Inside a spring balancer for a robot's lower arm, a rod slides in and out as the arm leans. This part carries the rod's two bushes in the housing's nose.

Measured inward from the nose's outer face:

- The nose has a 65 mm bore, 55 mm long. The part must stay put there without screws.
- Behind it, from 55 to 85 mm, the part passes through a loose spring seat of 64.4 mm bore.
- The rod is 44.9 mm in diameter. Its piston comes no nearer than 400 mm.
- The bushes are dry, PTFE-lined, 45 x 50 x 50 mm, and are pressed in.
- Allow a side load of 1.3 kN at the piston, which is 3 % of the spring force.
- The rod moves through 156 mm, over two shifts a day, without grease.
- 150 a year.

A rod loaded 400 mm inside the nose needs its bushes well apart. The nose is only 55 mm long, so the guide is a tube that reaches 225 mm inward, with a bush in each end. Their middles stand 180 mm apart. The inner bush then carries 1.3 x (200 + 180) / 180 = 2.7 kN, or 1.2 MPa on 45 x 50 mm.

It is turned from C45 tube. The seat in the nose is ground to 65.04 mm for a press fit, and a 69 mm collar, 5 mm thick, sets the depth. Beyond the seat the tube is 64 mm, so it slides through the nose before the fit begins to grip, and the spring seat passes over it freely.

The seat is 52 mm long and so grips nearly the whole nose. The side load tips the guide with 1.3 x (400 - 26) = 486 N m, which takes 12 x 486 000 / (3.14 x 65 x 52²) = 11 MPa off the pressure at the seat's ends, where the fit in the 90 mm iron nose gives about 16 MPa; the ends stay closed. A seat of only 37 mm would lose 21 MPa there: its ends would open and the guide could work loose.

Both bush seats are 50 mm in diameter and 50 mm deep. Between them the bore is 48 mm, which clears the rod and gives each bush a shoulder.

The model, in FreeCAD:

```python
"""Rod guide."""

import FreeCAD as App
import Part
from FreeCAD import Vector

LEAD_IN = 0.8
SHRUNK = 0.04
BALANCER_X = (-285, 335)
SPRING_SEAT_X = 280
ROD_GUIDE_D, ROD_GUIDE_L, ROD_GUIDE_BORE, ROD_GUIDE_COLLAR = 65, 225, 48, 5  # it has a bush at each end
ROD_BUSH = (45, 50, 50)


def turned(*corners):
    """A solid of revolution about the z axis, from corners (radius, z)."""
    points = [Vector(radius, 0, z) for radius, z in corners]
    face = Part.Face(Part.makePolygon(points + points[:1]))
    return face.revolve(Vector(0, 0, 0), Vector(0, 0, 1), 360)


NOSE_L = BALANCER_X[1] - SPRING_SEAT_X


def rod_guide_profile():
    """z = 0 is the housing's nose; beyond its seat the tube is 1 thinner."""
    r, seat, bush, way = (ROD_GUIDE_D - 1) / 2, (ROD_GUIDE_D + SHRUNK) / 2, ROD_BUSH[1] / 2, ROD_GUIDE_BORE / 2
    low, high, length = -ROD_GUIDE_L, ROD_GUIDE_COLLAR, ROD_BUSH[2]
    return ((bush, low + LEAD_IN), (bush + LEAD_IN, low), (r - 1, low), (r, low + 1), (r, 1 - NOSE_L), (seat, 3 - NOSE_L), (seat, 0),
        (r + 2.5, 0), (r + 2.5, high), (bush + LEAD_IN, high), (bush, high - LEAD_IN), (bush, high - length), (way, high - length),
        (way, low + length), (bush, low + length))


result = turned(*rod_guide_profile())
Part.show(result)
```
